On top of a robot vacuum a laser range finder spins at 300 rpm, and its optics need a hood that turns with them and keeps out dust and stray light. From the rotor's axis, looking along the beam (y), with z from the floor, the rotor is a 75 mm drum with its top at z 78, driven by a belt whose upper edge is at z 73.6; three bosses for 2.2 mm screws end at z 84, on a radius of 32 at 90°, 235° and 305°. The 8 mm laser lies at x −25, toed 7° toward the axis, and the 11 mm lens at x 25, both at z 86.7 and y 9.5; a fixed opening 83 mm across surrounds the hood, a fixed roof lies at z 96.8, and the yearly need is 200,000.

The hood is a shallow cup in black ABS, 79 mm across, with walls of about 1.7 mm. Being round and light, it adds little imbalance.

- **Height:** its top at z 95.5 stays 1.3 mm under the roof. The skirt ends at z 74.6, 1 mm above the belt, and laps 3.4 mm over the drum with 0.3 mm of gap, so dust has only a narrow way in at that joint.
- **Windows:** one for the laser and one for the lens, about 9 and 12 mm wide at beam height. The laser's is centred at x −22, because the toed beam has moved inward by the time it reaches the skirt. Left open, they would stand 14.2 mm above the drum and let dust onto the optics, so each has a pane of clear 0.25 mm polycarbonate film, glued inside the skirt and lapping 2 mm past the window at each side. The pane lies in a seat 0.3 mm deep and reaches from the rim to z 93; if it ended above the drum, at z 78.5, it would leave a slit 0.5 mm high under it. The two panes cost about a fifth of the signal, and the scanner is calibrated with them in place.
- **Rib:** the laser's pane reflects about a tenth of the beam across the hood to the lens's pane, which can throw part of it into the lens. This stray beam crosses the middle at about y 26, just missing the front screw's well, so a rib under the top closes y 17 to 28.5 there, down to 3 mm above the drum.
- **Tooling:** both windows run down to the rim and narrow upward by 3.5° at each side. Core and cavity shut on each other there, and no side core is needed.
- **Screws:** three wells drop from the top onto the bosses and sink the heads, so nothing can touch the roof.

The model, in build123d:

```python
"""Scanner hood."""

import math
from build123d import *

DRAFT = 0.5
SMALL_CLEAR_D = 2.5
SMALL_HEAD_ROOM_D = 5.0
SHUT = 3.5  # the lean of a tall edge along which the two halves of a mould shut
SCAN_BELT_Z = 73
ROTOR_Z = 78
HOOD_D = 79
HOOD_Z = 95.5
BEAM_Z = 86.7
HOOD_SCREW_R, HOOD_SCREW_ANGLES = 32, (90, 235, 305)
LASER_X = -25
LENS_X = 25
LASER_D = 8
LENS_D = 11
PANE_Z = 93  # the top of the windows' panes, of 0.25 film


def polar(r, angle, about=(0, 0)):
    return about[0] + r * math.cos(math.radians(angle)), about[1] + r * math.sin(math.radians(angle))


def slope(height, angle=DRAFT):
    return height * math.tan(math.radians(angle))


def closed(runs):
    """A face from points and three-point arcs, joined by straight lines."""
    edges = []
    for run, following in zip(runs, runs[1:] + runs[:1]):
        if len(run) == 3:
            edges.append(Edge.make_three_point_arc(*run))
        if math.dist(run[-1], following[0]) > 1e-6:
            edges.append(Edge.make_line(run[-1], following[0]))
    face = Face(Wire(edges))
    return face if face.normal_at().Z > 0 else -face


def outline(*corners):
    """A face through the corners (x, y); (x, y, r) is rounded."""
    runs = []
    for before, corner, after in zip(corners[-1:] + corners[:-1], corners, corners[1:] + corners[:1]):
        at, r = Vector(corner[:2]), corner[2] if len(corner) > 2 else 0
        a, b = (Vector(before[:2]) - at).normalized(), (Vector(after[:2]) - at).normalized()
        half = math.radians(a.get_angle(b)) / 2
        points = [at + a * (r / math.tan(half)), at + (a + b).normalized() * (r / math.sin(half) - r), at + b * (r / math.tan(half))] if r else [at]
        runs.append([(p.X, p.Y) for p in points])
    return closed(runs)


def oblong(x0, x1, y0, y1, r=0):
    return outline((x0, y0, r), (x1, y0, r), (x1, y1, r), (x0, y1, r))


def tapered(face, root, tip, draft=DRAFT):
    """The face at height root, narrowing toward height tip. Four drafts are for the -x, +x, -y and +y side."""
    plane = Plane((0, 0, root), z_dir=(0, 0, tip - root))
    solid = Solid.extrude(Pos(0, 0, root) * face, (0, 0, tip - root))
    flanks = lambda: [f for f in solid.faces() if abs(f.normal_at().Z) < 0.7]
    if isinstance(draft, tuple):
        for way, angle in zip([(-1, 0, 0), (1, 0, 0), (0, -1, 0), (0, 1, 0)], draft):
            solid = solid.draft([max(flanks(), key=lambda f: f.normal_at().dot(Vector(way)))], plane, angle) if angle else solid
        return solid
    return solid.draft(flanks(), plane, draft) if draft else solid


def Slab(face, root, tip, draft=DRAFT, plane=Plane.XY, both=False, mode=Mode.ADD):
    """A drafted extrusion of a face along the plane's normal; both: and its mirror image on the left."""
    solid = plane.location * tapered(face, root, tip, draft)
    return BasePartObject(Part([solid, solid.mirror(Plane.YZ)]) if both else solid, mode=mode)


def Block(x0, x1, y0, y1, root, tip, r=0, **words):
    """A drafted rectangular extrusion."""
    return Slab(oblong(x0, x1, y0, y1, r), root, tip, **words)


def Post(d, root, tip, draft=DRAFT, plane=Plane.XY, mode=Mode.ADD):
    """A round boss or hole with diameter d at its root."""
    base, height = Plane((0, 0, root), x_dir=(1, 0, 0), z_dir=(0, 0, tip - root)), abs(tip - root)
    solid = Solid.make_cone(d / 2, d / 2 - slope(height, draft), height, base) if draft else Solid.make_cylinder(d / 2, height, base)
    return BasePartObject(plane.location * solid, mode=mode)


def Bore(d, mouth, end, lead=0.0, draft=0.0, plane=Plane.XY):
    """A hole from its mouth, with a lead-in."""
    way = math.copysign(1, end - mouth)
    rim = [(0, mouth - way), (d / 2 + lead, mouth - way), (d / 2 + lead, mouth), (d / 2, mouth + way * lead)] if lead else [(0, mouth), (d / 2, mouth)]
    return BasePartObject(plane.location * Solid.revolve(Plane.XZ * outline(*rim, (d / 2 - slope(abs(end - mouth), draft), end), (0, end)), 360, Axis.Z), mode=Mode.SUBTRACT)


def Turned(*corners, mode=Mode.ADD):
    """A section of corners (r, z) revolved about z."""
    return BasePartObject(Solid.revolve(Plane.XZ * outline(*corners), 360, Axis.Z), mode=mode)


CUT = dict(mode=Mode.SUBTRACT)


def hood_screws():
    return [polar(HOOD_SCREW_R, a) for a in HOOD_SCREW_ANGLES]


r, rim = HOOD_D / 2, SCAN_BELT_Z + 1.6
with BuildPart() as hood:
    Turned((r, rim), (r - 0.3, HOOD_Z, 2), (0, HOOD_Z), (0, HOOD_Z - 1.8), (r - 2, HOOD_Z - 1.8, 0.5), (r - 1.7, rim))
    with Locations(*hood_screws()):
        Post(8, HOOD_Z - 1, ROTOR_Z + 6)
        Post(SMALL_HEAD_ROOM_D + 0.2, HOOD_Z + 1, ROTOR_Z + 7.8, **CUT)
        Bore(SMALL_CLEAR_D, ROTOR_Z, HOOD_Z)
    for x, d in ((LASER_X + 3, LASER_D), (LENS_X, LENS_D)):
        Block(x - d / 2 - 1.3, x + d / 2 + 1.3, 18, r + 2, rim - 1, BEAM_Z + 5.5, draft=(SHUT, SHUT, DRAFT, DRAFT), **CUT)
        # The pane's seat, 0.3 deep, is open at the rim, so that the core forms it
        with BuildPart(mode=Mode.PRIVATE) as seat:
            Block(x - d / 2 - 3.3, x + d / 2 + 3.3, 14, r + 2, rim - 1, PANE_Z)
            Turned((0, rim - 2), (r - 1.37, rim - 2), (r - 1.73, HOOD_Z), (0, HOOD_Z), mode=Mode.INTERSECT)
        add(seat.part, **CUT)
    # A rib keeps the laser's reflection in its pane away from the lens
    Block(-0.55, 0.55, 17, 28.5, HOOD_Z - 1, ROTOR_Z + 3)

result = hood.part
```
